When a forklift's mast tilts forward, it must not run ahead of the pump. A small piston inside the tilt spool blocks the returning oil unless pump pressure holds it open. Positions in mm are from the tip of the screw that closes its bore.

- Bore: 5 diameter, honed, to 35.3, then a 118 degree drill point in which the piston rests.
- Returning oil, up to 200 bar, enters by 2.5 mm holes at 20.55 and leaves to tank by 2.5 mm holes at 13.8. The way is shut at rest and fully open after 4 mm of travel toward the screw, where the piston must stop.
- Pump pressure enters by a 0.8 mm hole at 34.05.
- The spring's room drains to tank by a 0.8 mm hole at 9.3, which the piston leaves half open at full travel.
- A spring of 3.3 mm inside diameter stands on the screw. It gives 7.1 N at 13.3 mm and 16 N at 9.3 mm.
- Oil ISO VG 32, 0 to 80 °C.
- Quantity: 3,000 a year.

Pump pressure acts on the full 5 mm end, 19.6 mm². Against the spring's 7.1 to 16 N, the piston starts to move at 3.6 bar and is fully open at 8.2 bar. If the mast runs ahead, that pressure falls and the spring closes the way.

The waist is 9.25 mm long, exactly the span over both rows of holes, so after 4 mm it uncovers them all. At rest the front land covers the tank holes' edge by 1.5 mm. The rear land is 7 mm long and keeps pump oil and returning oil apart.

I make the waist 2.5 mm thick to leave room for the flow. Oil at 200 bar pushes the lands apart with 14.7 mm² × 20 MPa = 295 N, which is 60 MPa in the waist.

A 3 mm tail guides the spring and lands on the screw as the stop. The nose is 3 mm too, so the pump's hole stays open at rest.

The piston is turned from 42CrMo4, hardened, and ground to 4.98 mm for a close sliding fit.

The model, in CadQuery:

```python
"""Counterbalance piston. z runs into the bore, and the screw's tip is at z = 4.7 (SCREW_TIP)."""

import cadquery as cq

STROKE = 6
PACK = 23
SEAT_FLOOR = 2
SEAT_L = (PACK - STROKE) / 2
SUNK = 0.2
TAIL = SUNK + SEAT_FLOOR - SEAT_L
PISTON_BORE, PISTON_LIFT, PISTON_Z, PISTON_END, SCREW_TIP = 5, 4, 18, 40, TAIL + 11
PISTON_PORTS = (18.5, 25.25)
PISTON_PORT_D = 2.5
PISTON_NECK = (PISTON_PORTS[0] - PISTON_PORT_D / 2 + PISTON_LIFT, PISTON_PORTS[1] + PISTON_PORT_D / 2 + PISTON_LIFT, 2.5)
PISTON_OUT = [(1.5, SCREW_TIP + PISTON_LIFT), (1.5, PISTON_Z), (PISTON_BORE / 2 - 0.01, PISTON_Z),
              (PISTON_BORE / 2 - 0.01, PISTON_END - 2.5), (1.5, PISTON_END - 2.5), (1.5, PISTON_END + 0.6), (0.5, PISTON_END + 1.2)]

start, end, root = PISTON_NECK
neck = (
    cq.Workplane("XY", origin=(0, 0, start))
    .circle(PISTON_BORE)
    .circle(root / 2)
    .extrude(end - start)
)

piece = (
    cq.Workplane("XZ")
    .polyline([(0, PISTON_OUT[0][1]), *PISTON_OUT, (0, PISTON_OUT[-1][1])])
    .close()
    .revolve(360, (0, 0), (0, 1))
    .cut(neck)
)

result = piece
```
